The stator of a six-pole, 3,000 rpm motor is a stack 200 mm long, and you design its repeating sheet. Its field alternates at 150 Hz, so eddy losses matter; the whole stack may lose about 90 W.

The rotor is 50 mm across and needs 0.75 mm of air all round. Outside, an aluminium housing with a 99.8 mm bore is shrunk on, and must be at least 0.12 mm tight when cold. There are eighteen slots, each for 17 turns of 2.84 mm² copper plus paper. The wire is drawn in from the bore in strands of 0.95 mm. The field in the gap reaches 0.85 T when cold, over 50 of each pole's 60 degrees. A fixture must be able to clock the stack. Need: 200 mm of stack for each of 1,200 motors a year.

I stamp it from 0.5 mm M400-50A, 400 sheets to a stack. At 480,000 a year a progressive die is the only sensible way. The bore is 51.5 mm and the outside 100 ±0.05 mm, which gives the housing at least 0.14 mm to grip.

The teeth have parallel sides 4.6 mm apart, so their field is even along their length: 0.85 T × 9.0 mm of bore / 4.6 mm = 1.7 T. Half a pole's flux passes behind the slots, where 8 mm of iron sees about 1.2 T.

That leaves slots from radius 27.3 to 42 mm, widening outward, with about 107 mm² each. The copper takes 48 mm² of it, 45%, which leaves room for paper and for drawing in. The 2.4 mm mouth passes the strands a few at a time. Corners at the back have a 2.5 mm radius for the folded paper.

Three half-round notches in the rim locate the stack. They lie over teeth, where the iron is deepest.

The model, in FreeCAD:

```python
"""Stator lamination."""

from math import cos, radians, tan

import FreeCAD as App
import Part
from FreeCAD import Vector

STATOR_D, STATOR_ID = 100, 51.5
LAMINATION_T = 0.5
SLOTS, TOOTH_W, SLOT_IN, SLOT_OUT, SLOT_R, SLOT_MOUTH = 18, 4.6, 27.3, 42, 2.5, 2.4
NOTCHES, NOTCH_D = 3, 3


def slot_half_width(x, inset=0):
    """Teeth have parallel flanks, so a slot widens outward."""
    flank = radians(180 / SLOTS)
    return x * tan(flank) - (TOOTH_W / 2 + inset) / cos(flank)


def slot_shape(start, inset=0):
    end = SLOT_OUT - inset
    points = [Vector(x, side * slot_half_width(x, inset), 0) for x, side in ((start, -1), (end, -1), (end, 1), (start, 1))]
    slot = Part.Face(Part.makePolygon(points + points[:1])).extrude(Vector(0, 0, LAMINATION_T))
    corners = [e for e in slot.Edges if e.BoundBox.XMin > end - 0.01 and e.BoundBox.YLength < 0.01]
    return slot.makeFillet(SLOT_R - inset, corners)


def polar(shape, count, start_angle=0):
    return [shape.rotated(Vector(0, 0, 0), Vector(0, 0, 1), start_angle + i * 360 / count) for i in range(count)]


disc = Part.makeCylinder(STATOR_D / 2, LAMINATION_T)
disc.rotate(Vector(0, 0, 0), Vector(0, 0, 1), 180 / SLOTS)  # puts the seam in a notch
bore = Part.makeCylinder(STATOR_ID / 2, LAMINATION_T)
mouth = Part.makeBox(4, SLOT_MOUTH, LAMINATION_T, Vector(SLOT_IN - 1 - 4 / 2, -SLOT_MOUTH / 2, 0))
notch = Part.makeCylinder(NOTCH_D / 2, LAMINATION_T, Vector(STATOR_D / 2, 0, 0))

lamination = disc.cut(
    [bore]
    + polar(slot_shape(SLOT_IN), SLOTS)
    + polar(mouth, SLOTS)
    + polar(notch, NOTCHES, 180 / SLOTS)  # for the stacking fixture's pins
)

result = lamination
Part.show(result)
```
